A drone's camera ball needs a front that holds and aims three cameras and keeps rain out; 60 a year. Datum: the ball's centre, x right as seen from the front, y aft, z up.

- The metal head behind is a ball of 25.5 mm radius, 29 mm wide, cut flat at y = -13. It has M2 threads at (±10, -15) and (0, 17.5) in x and z. A pocket 14.6 mm wide, 25 mm high and 28 mm deep, with corners of 4.2 mm, runs back from the middle of the flat.
- A gasket on that flat, 1.5 mm thick, must be squeezed to 1 mm.
- Thermal camera at x = 0, z = -4: body 13 mm square and 8 mm long, lens 12 mm across and 6 mm long.
- Two daylight cameras at x = ±7.4, z = 12: bodies 8.5 mm square and 4 mm long, lenses 7.6 mm across and 4 mm long. Their leads run back into the head. All three bodies have corners rounded to 0.8 mm.
- Cheeks stand at x = ±15.5. Nothing is in front. The ball tilts 90° down and 20° up between them; their yoke does not tilt, and begins behind the ball at y = 17.5, outside a radius of 26.5 mm.
- The lenses must not be the first thing to touch if the ball is knocked.
- Low mass; black, against stray light.

Three cameras must look the same way, so each goes in from behind until its square body stops on the floor of a square seat. The seats have 0.2 mm of play and also keep the pictures upright. A bead of neutral-cure silicone round each body, laid from behind, holds the camera and shuts the 0.1 mm gap round it against rain. It also fills the lead channel beside the two small bodies, where the seats' walls are cut down, and is wiped flush with the back, so that the gasket lies flat. Sintered PA12 makes seats, bezels and ball surface in one light piece; it is built with the lens bores upright, so they come out round, and painted black.

The body is a slice of the ball from y = -14 to -22. Round bezels stand out to y = -24.5 for the thermal camera and to -23 for the others. The lenses end 2.5 and 0.8 mm behind them, so a knock meets nylon first. The thermal opening widens to the front, to keep its rim out of the picture.

A boss 1 mm high round each screw stops on the head's flat. That sets the gasket's squeeze, as long as the screws are turned to no more than 0.1 N m. Each then pulls with about 250 N, which is 37 MPa on the 6.8 mm2 of nylon under its head; PA12 bears about 45 MPa. The screw heads lie well behind the bezels, with 3 mm of nylon under them, the boss included. Their wells are open at the ball's edge, where the heads stand about 1 mm out of its curve. A shallow channel behind joins the two small seats, for their leads.

CAD program (build123d, mm):

```python
"""Camera face. Each camera goes in from behind, until its square body stops on the floor of a square seat."""

from build123d import *

UP, DOWN = (Align.CENTER, Align.CENTER, Align.MIN), (Align.CENTER, Align.CENTER, Align.MAX)


def mirrored(x, y):
    return [(-x, y), (x, y)]


CLEAR = {2: 2.4, 2.5: 2.9, 3: 3.4, 4: 4.5}  # for screws, by thread
SEAL_GAP = 1
HEAD_R = 25.5
HEAD_W = 29
FACE_Y = -14
FACE_FRONT = -24.5
FACE_SCREWS = [*mirrored(10, -15), (0, 17.5)]
FACE_STOP = 4.2
THERMAL_Z, THERMAL_BEZEL, THERMAL, THERMAL_LENS = -4, 24, (13, 8), (12, 6)  # side and length of the core, diameter and length of its lens; only the lens shows
EYES, EYE_BEZEL, EYE_FRONT, EYE, EYE_LENS = mirrored(7.4, 12), 13.5, -23, (8.5, 4), (7.6, 4)  # the daylight cameras, likewise
LENS_SETBACK = (2.5, 0.8)
CAMERA_PLAY = 0.2


def head_slice():
    with BuildPart() as body:
        Sphere(HEAD_R, rotation=(0, 90, 0))
        Box(HEAD_W, 3 * HEAD_R, 3 * HEAD_R, mode=Mode.INTERSECT)
    return body.part


def forward(x, y, z):
    return Location(Plane((x, y, z), x_dir=(1, 0, 0), z_dir=(0, -1, 0)))


THERMAL_SEAT = forward(0, FACE_FRONT + LENS_SETBACK[0] + THERMAL_LENS[1], THERMAL_Z)
EYE_SEATS = [forward(x, EYE_FRONT + LENS_SETBACK[1] + EYE_LENS[1], z) for x, z in EYES]

with BuildPart() as face:
    add(head_slice())
    split(bisect_by=Plane.XZ.offset(-FACE_Y))
    split(bisect_by=Plane.XZ.offset(-EYE_FRONT - 1), keep=Keep.BOTTOM)
    with Locations(forward(0, FACE_Y, THERMAL_Z)):
        Cylinder(THERMAL_BEZEL / 2, FACE_Y - FACE_FRONT, align=UP)
    with Locations([forward(x, FACE_Y, z) for x, z in EYES]):
        Cylinder(EYE_BEZEL / 2, FACE_Y - EYE_FRONT, align=UP)
    with Locations(forward(0, FACE_FRONT, THERMAL_Z)):
        Cone(THERMAL_LENS[0] / 2 + 1, THERMAL_BEZEL / 2 - 2, LENS_SETBACK[0], align=DOWN, mode=Mode.SUBTRACT)
    for seats, (side, length), (lens, _) in (([THERMAL_SEAT], THERMAL, THERMAL_LENS), (EYE_SEATS, EYE, EYE_LENS)):
        with Locations(seats):
            Cylinder((lens + CAMERA_PLAY) / 2, HEAD_R, align=UP, mode=Mode.SUBTRACT)
        with BuildSketch(*(Plane(seat) for seat in seats)):
            RectangleRounded(side + CAMERA_PLAY, side + CAMERA_PLAY, 0.8)
        extrude(amount=-length - 1, mode=Mode.SUBTRACT)
    with Locations(forward(0, FACE_Y, EYES[0][1] - 1.5)):  # a way for the two small cameras' leads
        Box(2 * EYES[1][0], 5, 3, align=UP, mode=Mode.SUBTRACT)
    with Locations([forward(x, FACE_Y, z) for x, z in FACE_SCREWS]):
        Cylinder(FACE_STOP / 2, SEAL_GAP, align=DOWN)
    with Locations([forward(x, FACE_Y - 2, z) for x, z in FACE_SCREWS]):
        Cylinder(2.1, 10, align=UP, mode=Mode.SUBTRACT)
        Cylinder(CLEAR[2] / 2, 8, mode=Mode.SUBTRACT)

result = face.part
```
